Please design the rail that ties a slide-on battery to a bicycle's down tube. Datum: mid-length, centreline, frame face; x runs aft.

The frame offers M5 bosses 64 apart, up to 15 mm off nominal either way. Six tabs on the pack must pass down beside the rail when the pack is anywhere from 15 to 26 mm ahead of home, then hook under it. At home they are centred at x = –58.5, 16.5 and 91.5. Each is 16 long, reaches in to y = ±22.9, where its corners are chamfered 1.5, and has its top at z = 4.95. The pack's skids ride at z = 8.2, y = ±19 to 22, and its sides come as near as y = ±27.45. A step in the pack, at x = 142 when home, must be stopped after 26 mm of forward travel.

A plastic base lies underneath, up to z = 4, and up to z = 4.9 outboard of y = ±20.3. An opening 19 wide along its middle lets the rail reach the frame. The base is held by M3 screws at x = 0 and ±110, y = ±16. Its tongue, 21.4 wide with corners rounded to 6.7, enters the front end by 17.7, from x = –116.

One tab may carry 125 N upward. Wet, salty roads; 30,000 a year.

One section serves the whole length, so I extrude it in 6063-T6, which resists salt fairly well, and saw it to 232. The aft end at x = 116 is then the stop for the pack's step.

A trough 12 wide with a 3 mm floor rests on the frame and sinks the M5 heads below the skids. Three slots 40 x 5.5 at 64 pitch let a screw shift 17.5 either way.

The flanges are 3 thick and reach y = ±27.2. With 125 N at the edge, 7.2 out, on 10 mm of width, the stress is 60 MPa, well under yield. Inboard of y = 20 the metal is 4.2 thick, to give the M3 threads length.

Each gap is 29 long: the 16 mm tab, 11 mm of drop-in range and 2 mm to spare. It cuts the flange back to y = 22.5, clear of the tabs. A slot 22 wide and 18 deep at the front takes the base's tongue.

The part in FreeCAD (millimetres):

```python
"""Rail."""

import math

import FreeCAD as App
import Part
from FreeCAD import Vector

SIDES = -1, 1
WALL = 2.5
TRAVEL = 26
DROP = 15
STEP_X = 318
WINDOW_X = STEP_X - WALL
RAIL_L, RAIL_HALF, RAIL_H, RAIL_T, TROUGH = 232, 27.2, 8.2, 3, 12
ROOT_HALF, ROOT_Z = 20, 4  # the flanges are thicker where they are tapped
RAIL_X = WINDOW_X - TRAVEL - RAIL_L / 2
FORK_L = 18
FORK_W = 22
FORK_R = 7
SLOT_L, SLOT_W, SLOT_PITCH = 40, 5.5, 64  # bottle-cage bosses M5 at 64
RAIL_SCREWS = (110, 32)
TAB_X = (115, 190, 265)
TAB_L = 16
GAP_R = 3
GAP_L = TAB_L + TRAVEL - DROP + 2
CRADLE_HALF = 22.5


def pair(x, y):
    return [(x, s * y) for s in SIDES]


def rounded_face(points, r):
    """Face of a right-angled outline with every corner rounded to r."""
    corners = []
    for i, p in enumerate(points):
        u = (points[i - 1] - p).normalize() * r
        v = (points[(i + 1) % len(points)] - p).normalize() * r
        corners.append((p + u, p + (u + v) * (1 - math.sqrt(0.5)), p + v))
    edges = []
    for i, (start, mid, end) in enumerate(corners):
        edges.append(Part.Arc(start, mid, end).toShape())
        edges.append(Part.LineSegment(end, corners[(i + 1) % len(corners)][0]).toShape())
    return Part.Face(Part.Wire(edges))


def rounded_rectangle(x, y, length, width, r):
    a, b = length / 2, width / 2
    return rounded_face([Vector(x - a, y - b, 0), Vector(x + a, y - b, 0),
                         Vector(x + a, y + b, 0), Vector(x - a, y + b, 0)], r)


def slot(x, length, width):
    r = width / 2
    a = length / 2 - r
    return Part.Face(Part.Wire([
        Part.LineSegment(Vector(x - a, -r, 0), Vector(x + a, -r, 0)).toShape(),
        Part.Arc(Vector(x + a, -r, 0), Vector(x + a + r, 0, 0), Vector(x + a, r, 0)).toShape(),
        Part.LineSegment(Vector(x + a, r, 0), Vector(x - a, r, 0)).toShape(),
        Part.Arc(Vector(x - a, r, 0), Vector(x - a - r, 0, 0), Vector(x - a, -r, 0)).toShape(),
    ]))


def rail_section():
    half = [(TROUGH / 2 + RAIL_T, 0), (TROUGH / 2 + RAIL_T, ROOT_Z), (ROOT_HALF, ROOT_Z), (ROOT_HALF, RAIL_H - RAIL_T),
            (RAIL_HALF, RAIL_H - RAIL_T), (RAIL_HALF, RAIL_H), (TROUGH / 2, RAIL_H), (TROUGH / 2, RAIL_T)]
    outline = half + [(-y, z) for y, z in half[::-1]]
    return rounded_face([Vector(-RAIL_L / 2, y, z) for y, z in outline], 0.5)


GAPS = [x - (DROP + TRAVEL) / 2 - RAIL_X for x in TAB_X]

rail = rail_section().extrude(Vector(RAIL_L, 0, 0))

openings = [slot(i * SLOT_PITCH, SLOT_L, SLOT_W) for i in (-1, 0, 1)]
for gap_x in GAPS:
    for x, y in pair(gap_x, CRADLE_HALF + 5):
        openings.append(rounded_rectangle(x, y, GAP_L, 10, GAP_R))  # the pack's tabs drop through here
openings.append(rounded_rectangle(-RAIL_L / 2, 0, 2 * FORK_L, FORK_W, FORK_R))
cutters = [face.extrude(Vector(0, 0, RAIL_H)) for face in openings]
for i in (-1, 0, 1):
    for x, y in pair(i * RAIL_SCREWS[0], RAIL_SCREWS[1] / 2):
        cutters.append(Part.makeCylinder(3 / 2, RAIL_H, Vector(x, y, 0)))  # M3

result = rail.cut(cutters)
Part.show(result)
```
